A wrist cylinder on an underwater arm is fixed rigidly in its casting, and its rod drives a link through a crosshead. From the piston's front face, the piston reaches 25 mm back, is threaded M16×1.5, and holds a 13.5 × 1.5 mm O-ring in a counterbore 16.2 mm across and 3 mm deep, eased to 16.8 mm at its mouth. The crosshead is 32 mm thick, tapped M16×1.5 right through, and its near face lies 125 mm forward. Seals and guide band suit a 22 mm rod. Push is 33 kN and pull 25 kN. At full extension the link also presses sideways with 1.35 kN at the crosshead's middle, 127 mm from the guide band. Sea water wets the outer end. Build rate: 24 a year.

Side thrust makes this rod a beam as well as a strut. At the guide band, 1.35 kN × 127 mm bends the 21.95 mm shank with about 165 MPa, and the 33 kN push adds 87 MPa. 17-4PH yields at 725 MPa and resists sea water, so the rod is turned from it and polished for the seals.

Both ends are M16×1.5 studs with a 3 mm relief, so each mating part tightens hard against a shoulder. The piston's seat is the smallest bearing face: 33 kN on 123 mm² is about 268 MPa. The relief at that end also holds the O-ring.

The front stud is 26 mm long and stays inside the 32 mm crosshead. At the piston end a shallow cone, 2 mm long, eases the seals over the shoulder during assembly.

CAD program (FreeCAD, mm):

```python
"""Small rod. z runs toward the crosshead from the piston's back face, so the piston's front face lies at z = 25."""

import FreeCAD as App
import Part
from FreeCAD import Vector

RUN = 0.05
SMALL = {"rod": 22, "piston": 25, "length": 150}  # stroke 84
ROD_LEAD = (0.5, 2)
CROSSHEAD_THREAD = (16, 26)
PISTON_THREAD = 16
Z = Vector(0, 0, 1)


def turned(profile):
    """Revolves corners (r, z) about z."""
    points = [Vector(x, 0, z) for x, z in profile]
    face = Part.Face(Part.makePolygon(points + points[:1]))
    return face.revolve(Vector(0, 0, 0), Z, 360)


def rod_root(r, shoulder):
    return [(r - ROD_LEAD[0], shoulder), (r, shoulder + ROD_LEAD[1])]


def threaded_end(d, tip, shoulder):
    """From the axis at the tip, along a thread and its relief, to the shoulder."""
    s = 1 if shoulder > tip else -1
    return [(0, tip), (d / 2 - 1, tip), (d / 2, tip + s), (d / 2, shoulder - 3 * s), (d / 2 - 1.1, shoulder - 3 * s), (d / 2 - 1.1, shoulder)]


r, (thread, length), end = (SMALL["rod"] - RUN) / 2, CROSSHEAD_THREAD, SMALL["length"]
rod = turned([
    *threaded_end(PISTON_THREAD, 1, SMALL["piston"]),
    *rod_root(r, SMALL["piston"]),
    (r, end),
    *threaded_end(thread, end + length, end)[::-1],
])

result = rod
Part.show(result)
```
